Beside a conveyor lane, this panel shuts off a cabinet and keeps the rollers from jumping out. Datum: lane middle and ground; U runs across the panel, seen from the lane.

1. It lies on two upright flanges, |U| 276 to 300. M4 threads are at U ±286, Z 424 and 458.
2. Other screws in the flanges, heads 9.5 mm across at U ±286, Z 382 and 403, must stay accessible.
3. Roller axles, 15 mm thick and centred at Z 343, pass below the panel and lie in slots open upward to Z 356. They must be captive once the panel is on.
4. Another panel begins at Z 480.
5. Reflectors, 38 x 30 mm, sit behind it at U 256, 92, −72 and −236, Z 452, and must be seen from the lane.
6. At most 5 mm may project into the lane. Behind, 2.2 mm from the panel's back, stands the rail with the slots: up to Z 356 between U ±274, and up to Z 434 beyond. Above it, all is free between the flanges.
7. Someone may lean on it with 150 N. 1,000 a year.

The lower edge does the holding. It runs at Z 350.9, 0.4 mm above the axles, so it does not press on them, and they cannot climb to the slots' mouths at Z 356.

The panel is 1.5 mm DC01, laser-cut, bent and powder coated. Flat, it would bow by centimetres under 150 N across the 572 mm between its screws. A 20 mm flange along the top, turned into the cabinet, raises the section to about 4,000 mm⁴. A push near that edge then moves it about 150 × 572³/(48 × 210,000 × 4,000) = 0.7 mm. The lower edge has no flange and gives more, but only 2.2 mm: there it meets the rail, which rises 5.1 mm above it.

Below Z 412 the panel narrows to U ±276 and leaves the other screws free. Above that it covers the flanges. Four windows of 28 x 20 mm leave a 5 mm border to which each reflector is bonded from behind. The top ends at Z 479.5, 0.5 mm below the next panel.

The model, in FreeCAD:

```python
"""Guard panel. Its edge keeps the axles in their slots, and the reflectors lie behind it.

Drawn lying down: X is the brief's U, Y is its height Z, and Z points into the lane.
"""

import math
import FreeCAD as App
import Part
from FreeCAD import Vector

SEAM = 0.5
RETURN_Y = 276
RELIEF = 5
PANEL_Z = 480
PANEL_HALF = 299
PANEL_Y = 286
LOWER_T, NOTCH_Z = 1.5, 412
RETURN_W, RETURN_HALF = 20, 270  # the flange along the panel's top
REFLECTOR, REFLECTOR_RIM = (38, 30, 3), 5
THROUGH_SCREWS, FLANGE_SCREWS = ([(y, z) for y in (-PANEL_Y, PANEL_Y)] for z in (424, 458))
LOWER_SCREWS = THROUGH_SCREWS + FLANGE_SCREWS
SENSOR_YS = (-246, -82, 82, 246)
WINDOW_Z = 452
SENSOR_SHIFT = -10
ROLLER_Z = 343
AXLE_D = 15
SLOT_PLAY = 0.4
CLEAR = {3: 3.4, 4: 4.5, 5: 5.5, 6: 6.6, 8: 9, 10: 11}  # ISO 273 medium


def outline(points):
    """A face through corners (x, y) or (x, y, radius)."""
    marks = []
    for k, (x, y, *r) in enumerate(points):
        at = Vector(x, y, 0)
        if not any(r):
            marks.append((at, None, at))
            continue
        back, on = ((Vector(*points[i % len(points)][:2], 0) - at).normalize() for i in (k - 1, k + 1))
        half = back.getAngle(on) / 2
        leg = r[0] / math.tan(half)
        middle = at + (back + on).normalize() * (r[0] / math.sin(half) - r[0])
        marks.append((at + back * leg, middle, at + on * leg))
    edges = []
    for (_, _, last), (start, middle, end) in zip(marks[-1:] + marks, marks):
        edges.append(Part.LineSegment(last, start).toShape())
        if middle is not None:
            edges.append(Part.Arc(start, middle, end).toShape())
    return Part.Face(Part.Wire(edges))


def oblong(w, h, r, x=0, y=0):
    return outline([(x - w / 2, y - h / 2, r), (x + w / 2, y - h / 2, r), (x + w / 2, y + h / 2, r), (x - w / 2, y + h / 2, r)])


def lower_panel(*foot):
    """Its back lies on the XY plane; a flange along its top turns into the cabinet"""
    top = PANEL_Z - SEAM
    left = [*foot, (RETURN_Y, NOTCH_Z, 2), (PANEL_HALF, NOTCH_Z, 2), (PANEL_HALF, top, 2), (RETURN_HALF + 2, top), (RETURN_HALF + 2, top - RELIEF)]
    sheet = outline(left + [(-y, *rest) for y, *rest in left[::-1]]).extrude(Vector(0, 0, LOWER_T))

    # the flange's section, with one thickness as the radius inside the bend
    section = outline([
        (top - RELIEF, 0),
        (top - LOWER_T, 0, LOWER_T),
        (top - LOWER_T, -RETURN_W),
        (top, -RETURN_W),
        (top, LOWER_T, 2 * LOWER_T),
        (top - RELIEF, LOWER_T),
    ])
    flange = section.extrude(Vector(0, 0, 2 * RETURN_HALF))
    # section x, y and length run along Y, Z and X
    flange.Placement = App.Placement(Vector(-RETURN_HALF, 0, 0), App.Rotation(Vector(1, 1, 1), 120))

    holes = [Part.makeCylinder(CLEAR[4] / 2, LOWER_T + 2, Vector(x, y, -1)) for x, y in LOWER_SCREWS]
    return sheet.fuse(flange).removeSplitter().cut(holes)


wide, high = (side - 2 * REFLECTOR_RIM for side in REFLECTOR[:2])
panel = lower_panel((RETURN_Y, ROLLER_Z + AXLE_D / 2 + SLOT_PLAY))
windows = [oblong(wide, high, 2, -y - SENSOR_SHIFT, WINDOW_Z).extrude(Vector(0, 0, LOWER_T)) for y in SENSOR_YS]

result = panel.cut(windows).removeSplitter()
Part.show(result)
```
